- One of two upright members that carry a drone's battery down to the hull's floor, above the landing pad. Both are alike, at y ±28.
- Datum: x forward, z up. A tray lies on top: underside z 58, 1.5 mm thick, with slots 12.2 × 1.7 mm at x 16, 75 and 146.
- The battery on the tray spans x 76 to 166; its lower rear and front edges are rounded by 10 mm. A 20 mm strap passes under the tray at x 121.
- Floor height at this y: about z 36 at x 0, 39 at x 96, 46 at x 146, 50 at x 164. Frames stand at x 0 and 166.
- A shelf's 12 × 1.5 mm tab enters at x 72, z 42 to 43.5.
- Landing: 390 N down on each. Throw: the battery pushes 13 N aft on each, and must not move.
- Damp air. 1,000 a year.

The load is a short, straight push from tray to floor, so a flat plate on edge is enough. I laser-cut it from 1.5 mm plywood and varnish it against damp.

Under the battery's flat part, the strap's notch and the front slot leave about 27 mm of plate that is solid from tray to floor. That gives 390 / (27 × 1.5) = 9.6 MPa. The lower edge follows the floor along its whole length, so the thin hull is loaded along a line and not at points. The height tapers from about 22 mm at the rear to 8 mm at the front.

Three tabs set the keel in the tray. The middle one grows into a horn 7 mm above it, hollowed to the battery's rounded edge. It stops the battery in the throw: 13 N at its tip bends the 12 mm foot with 13 × 7 / 36 = 2.5 MPa.

The strap's notch is 2.5 mm deep. Three slots of 21 × 10 mm save weight.

CAD program (build123d, mm):

```python
"""Keel. Carries the battery down to the shell's floor over the front cushion. Its middle tab is the horn that stops the battery in the throw."""

import math
from bisect import bisect
from build123d import *

BOND = 0.1  # glue line
BODY = [(-700, 10, 120, 97), (-630, 15, 120, 91), (-550, 22, 120, 83), (-470, 31, 123, 73), (-390, 45, 127, 61), (-295, 66, 133, 49), (-195, 84, 136, 40), (-100, 89, 138, 34),
        (0, 81, 136, 32), (80, 66, 133, 33), (147, 51, 128, 39), (205, 37, 120, 52), (235, 28, 115, 62), (264, 17, 107, 73)]  # x, half width, top, bottom
NOSE_X = 256
FULLNESS, LEAN = 2.4, 0.04  # of the section; draft from the centre seam
WALL = 1
LINING = WALL + 0.18  # what is bonded inside the shell lies this far under its skin
TRAY_T = 1.5
SLOT_PLAY = 0.2
NOSE_FRAME_X = 166
TAB = 12
BATTERY_Z = 58
KEEL_Y, KEEL_SPAN, KEEL_TABS, KEEL_HORN, CONTROLLER_Z = 28, (0, 164), (16, 75, 146), 7, 42
BATTERY = (90, 74, 43)
BATTERY_R = 10
STRAP_W = 20
BATTERY_X = NOSE_FRAME_X - BATTERY[0] / 2
CONTROLLER_SHELF = (72, 26)


def through(rows, x):
    """A table's row at x, on curves that pass through its rows and never overshoot them."""
    k = min(max(bisect([r[0] for r in rows], x) - 1, 0), len(rows) - 2)
    rate = lambda i: [(b - a) / (rows[i + 1][0] - rows[i][0]) for a, b in zip(rows[i][1:], rows[i + 1][1:])]
    slope = lambda i: rate(0) if i == 0 else rate(i - 1) if i == len(rows) - 1 else [2 * p * q / (p + q) if p * q > 0 else 0 for p, q in zip(rate(i - 1), rate(i))]
    h = rows[k + 1][0] - rows[k][0]
    t = (x - rows[k][0]) / h
    return [(1 + 2 * t) * (1 - t) ** 2 * a + t * (1 - t) ** 2 * h * p + t * t * (3 - 2 * t) * b + t * t * (t - 1) * h * q for a, b, p, q in zip(rows[k][1:], rows[k + 1][1:], slope(k), slope(k + 1))]


def steps(a, b, count):
    return [a + (b - a) * k / count for k in range(count + 1)]


def oval(angle, fullness):
    c, s = math.cos(angle), math.sin(angle)
    r = (abs(c) ** fullness + abs(s) ** fullness) ** (-1 / fullness)
    return r * c, r * s


def skin_point(x, angle, inset=0.0):
    """The body's left side at x, from the top seam (angle 0) to the bottom one, inset under the skin."""
    def on(x, angle):
        width, top, bottom = through(BODY, x)
        high, wide = oval(angle, 2 + (FULLNESS - 2) * min(1, (NOSE_X + 10 - x) / 80))
        return Vector(x, width * wide, (top + bottom) / 2 + ((top - bottom) / 2 - LEAN * width * wide) * high)
    normal = (on(x, angle + 0.01) - on(x, angle - 0.01)).cross(on(x + 2, angle) - on(x - 2, angle)).normalized()
    p = on(x, angle) + Vector(0, normal.Y, normal.Z) * (inset / (1 - normal.X ** 2))
    return Vector(x, 0, p.Z) if abs(math.sin(angle)) < 1e-6 else p


def skin_near(x, test, inset=0.0, low=0.0, high=math.pi * 0.7):
    """The point of the body's left side at x, between two angles, where test turns true."""
    for _ in range(24):
        middle = (low + high) / 2
        low, high = (low, middle) if test(skin_point(x, middle, inset)) else (middle, high)
    return skin_point(x, low, inset)


def sole(x, y=0.0, inset=0.0):
    """The body's underside at x and y."""
    return skin_near(x, lambda p: p.Y < y, inset, math.pi / 2, math.pi).Z


def arcs(points):
    for k in range(0, len(points) - 2, 2):
        yield Edge.make_three_point_arc(*points[k:k + 3])


def slot(y, z, wide, high):
    """Where a slot for a tab lies, as a face."""
    return Pos(y, z) * Face.make_rect(wide + SLOT_PLAY, high + SLOT_PLAY)


rear, front = KEEL_SPAN
floor = [Vector(x, sole(x, KEEL_Y + TRAY_T / 2, LINING)) for x in steps(rear, front, 8)]
with BuildPart() as keel:
    with BuildSketch(Plane.XZ):
        add(Face(Wire([*arcs(floor), *Wire.make_polygon([floor[-1], (front, BATTERY_Z), (rear, BATTERY_Z), floor[0]], close=False).edges()])))
        with Locations(*[(x, BATTERY_Z) for x in KEEL_TABS]):
            Rectangle(TAB, 2 * TRAY_T - 2 * BOND)
        with Locations((KEEL_TABS[1], BATTERY_Z)):
            Rectangle(TAB, TRAY_T + KEEL_HORN, align=(Align.CENTER, Align.MIN))
        with Locations((BATTERY_X - BATTERY[0] / 2 + BATTERY_R, BATTERY_Z + TRAY_T + BATTERY_R)):
            Circle(BATTERY_R + BOND, mode=Mode.SUBTRACT)
        with Locations((BATTERY_X, BATTERY_Z)):
            Rectangle(STRAP_W + 2, 5, mode=Mode.SUBTRACT)
        with Locations((20, 47), (47, 47), (96, 49)):
            SlotOverall(21, 10, mode=Mode.SUBTRACT)
        add(slot(CONTROLLER_SHELF[0], CONTROLLER_Z + TRAY_T / 2, TAB, TRAY_T), mode=Mode.SUBTRACT)
    extrude(amount=TRAY_T / 2, both=True)

result = keel.part
```
